Each wheel of a pavement delivery robot hangs on a swing arm, and this pin is the arm's pivot. Measured from the inner face of the chassis wall, a 38 mm long boss runs inward with a polymer bush of 16.03 mm bore at each end; each bush has a 1 mm flange, 24 mm across, on the boss's face. The arm's own boss ends 6 mm outward of the datum and has a blind 16 mm bore, 36 mm deep, on the same axis; the wall between has a 28 mm hole. The arm swings through 16 degrees, must not wander along the axis, and bends the pin by up to 110 N·m at the outer bush, in rain and grit. We need 320 a year.

The bending decides the material. On a 16 mm journal, 110 N·m gives 110,000 / 398 = 276 MPa, with kerb shocks on top, so I turn the pin from 42CrMo4, quenched and tempered, and not from a free-cutting steel.

That sum is for a plain shaft, but journal and seat meet the collar just where the pin bends most. In sharp corners, with the 0.2 mm radius that a tool's nose leaves, the stress there would be about 3.5 times as high, some 970 MPa against a yield of 750 MPa, and kerb shocks would start a crack. Each face of the collar therefore has a recess 1 mm deep and 19 mm across, with a 1 mm radius at its root; the factor is then about 2, and the peak 550 MPa. The radius lies below the collar's face, so arm and bush still meet that face squarely.

It should turn in the bushes and stay fixed in the arm. The arm end is therefore 16.05 mm, knurled and pressed 35 mm deep, which leaves 1 mm at the bottom of the bore. The journal is 15.95 mm, a running fit in the bushes. Left bare, though, this steel rusts in the rain, and a rusty journal would grind the bushes away: I have the pin nitrocarburised and oxidised after turning, which adds only about 0.01 mm to its diameter and leaves it 0.07 mm of play in the bushes. The bar must have been tempered at 600 °C or more, so that the treatment, at some 580 °C, doesn't soften it.

A 24 mm collar, 4.9 mm thick, stops the pressing at the right depth. It also bears on the outer bush's flange, from which it is drawn 0.1 mm off, and passes through the hole in the wall.

At the inner end the journal runs 43.3 mm to a groove with a 12 mm floor. That leaves room for boss, flanges and a 3 mm washer in front of a standard clip, so the arm comes off without a press. Boss, flanges and washer take up 43 mm; with the clip's 0.05 mm in its groove, the arm has 0.35 mm of play along the axis.

The part in build123d (millimetres):

```python
"""Pivot pin. Knurled, and pressed into the arm up to its collar; the journal runs in two bushes, behind a washer and a DIN 6799 clip.

The origin is on the pin's axis at the arm's outer face, 51 mm outward of the chassis wall's inner face; z runs inward.
Of quenched and tempered 42CrMo4, nitrocarburised and oxidised after turning.
"""

from build123d import *

LEAD_IN = 0.4
PLATE = 3
ARM_Y = 188
PIVOT_BOSS_L = 45
PIN_FROM = 10  # the pivot pin sits in a blind bore
PIVOT_D = 16
BUSH_FLANGE = 1
BUSH_FLANGE_D = 24
CHASSIS_Y = 140
WALL_Y = CHASSIS_Y - PLATE
BLOCK_BOSS_L = 38
PIN_COLLAR, PIN_JOURNAL = ARM_Y - WALL_Y - BUSH_FLANGE - 0.1, BLOCK_BOSS_L + 2 * BUSH_FLANGE + 3.3
CLIP_GROOVE_D, CLIP_GROOVE_W = 12, 1.35  # DIN 6799
RECESS_D, RECESS, ROOT_R = 19, 1, 1  # in both faces of the collar, where the pin bends most: across, depth, radius at the root


def turned(*outline, edge=LEAD_IN):
    """A body revolved about z from (diameter, z) corners, listed outward and up; square outer corners are chamfered."""
    points = [Vector(d / 2, z) for d, z in outline]
    legs = [(b, b - a, c - b) for a, b, c in zip(points[-1:] + points, points, points[1:] + points[:1])]
    broken = [b for b, u, v in legs if b.X > 0 and u.cross(v).Z > 0 and abs(u.dot(v)) < 1e-6 and min(u.length, v.length) > edge]
    with BuildPart() as body:
        with BuildSketch(Plane.XZ) as half:
            Polygon(*points, align=None)
            if edge:
                chamfer([v for v in half.vertices() if Vector(v) in broken], edge)
        revolve(axis=Axis.Z)
    return body.part


def ring(bore, outside, length, edge=0, start=0):
    return turned((bore, start), (outside, start), (outside, start + length), (bore, start + length), edge=edge)


seat, journal = PIVOT_D + 0.05, PIVOT_D - 0.05
collar, groove = PIN_COLLAR, PIN_COLLAR + PIN_JOURNAL
with BuildPart() as pin:
    add(turned((0, PIN_FROM), (seat, PIN_FROM), (seat, PIVOT_BOSS_L + RECESS), (RECESS_D, PIVOT_BOSS_L + RECESS), (RECESS_D, PIVOT_BOSS_L),
               (BUSH_FLANGE_D, PIVOT_BOSS_L), (BUSH_FLANGE_D, collar), (RECESS_D, collar), (RECESS_D, collar - RECESS),
               (journal, collar - RECESS), (journal, groove + 4), (0, groove + 4)))
    circles = pin.edges().filter_by(GeomType.CIRCLE)
    fillet([edge for edge in circles if PIVOT_BOSS_L < edge.center().Z < collar and edge.radius < RECESS_D / 2 - 0.1], ROOT_R)
    add(ring(CLIP_GROOVE_D, 20, CLIP_GROOVE_W, start=groove), mode=Mode.SUBTRACT)

result = pin.part
```
